- Covers the sloping control face of a water bath and keeps splashes out of the display.
- Face: flat plastic, 154 x 88 mm, with a central recess for this part, 146.5 x 80.5 mm and 0.5 mm deep, its corners rounded to 3.2 mm. Datum: the face's centre, x right, y up.
- Display window: an opening 49 x 21 mm centred at (-18, 10). The digits behind it must be readable. The display's front lies 0.7 mm below the face.
- Control shaft at (45, -14), in a neck 7 mm across that stands 1 mm above the face. A knob 32 mm across covers it. A foam washer behind the face seals round the neck.
- Wiped daily with ethanol; warm, humid air; splashes of water.
- Finger pressure only.
- 3,000 a year.

Splashes reach this face first, so the film runs unbroken over the display and is glued down all over, except at the window. Clear PET lets the digits through and withstands ethanol.

At 146 x 80 the film leaves a 4 mm border on every side of the face, enough for the housing to frame its edge. Around the window at least 19 mm of film is glued, a long path for water. Corners have a 3 mm radius, so they do not lift easily.

Thickness is 0.5 mm, which fills the recess and lies flat over the 21 mm opening. A finger bends it there by 0.2 mm with only about 3 N (0.079 x 3 x 21² / (4000 x 0.5³), with PET at 4000 N/mm²). It then rests on the display, 0.2 mm behind it, which carries the rest of the push. Its back must be free of glue there, or it would stick to the display.

The only hole is 8 mm, for the control's neck, with 0.5 mm of clearance all round. The knob hides it.

A steel-rule die cuts outline and hole in one stroke. It is a cheap tool for a flat piece with no narrow webs.

The model, in build123d:

```python
"""Front film. Clear polyester, glued all over except at the window; it runs unbroken across the display."""

from math import radians, tan
from build123d import *

UP = (0, 0, 1)
CUT = Mode.SUBTRACT
FILM_SIZE = (146, 80)
FILM_T = 0.5
ENCODER_AT = (45, -14)


def post(at, along, d, length, draft=0, mode=Mode.ADD):
    """A round feature that narrows by its draft."""
    plane, end = Plane(origin=at, z_dir=along), d / 2 - length * tan(radians(draft))
    add(Solid.make_cone(d / 2, end, length, plane) if draft else Solid.make_cylinder(d / 2, length, plane), mode=mode)


def pad(at, size, height, draft=0, r=0, mode=Mode.ADD):
    """A rectangular feature that stands on the location at, or hangs under it if its height is negative."""
    with BuildSketch(Plane(at)) as outline:
        RectangleRounded(*size, r) if r else Rectangle(*size)
    extrude(outline.sketch, height, taper=draft, mode=mode)


with BuildPart() as film:
    pad(Location(), FILM_SIZE, FILM_T, r=3)
    post((*ENCODER_AT, 0), UP, 8, FILM_T, mode=CUT)

result = film.part
```
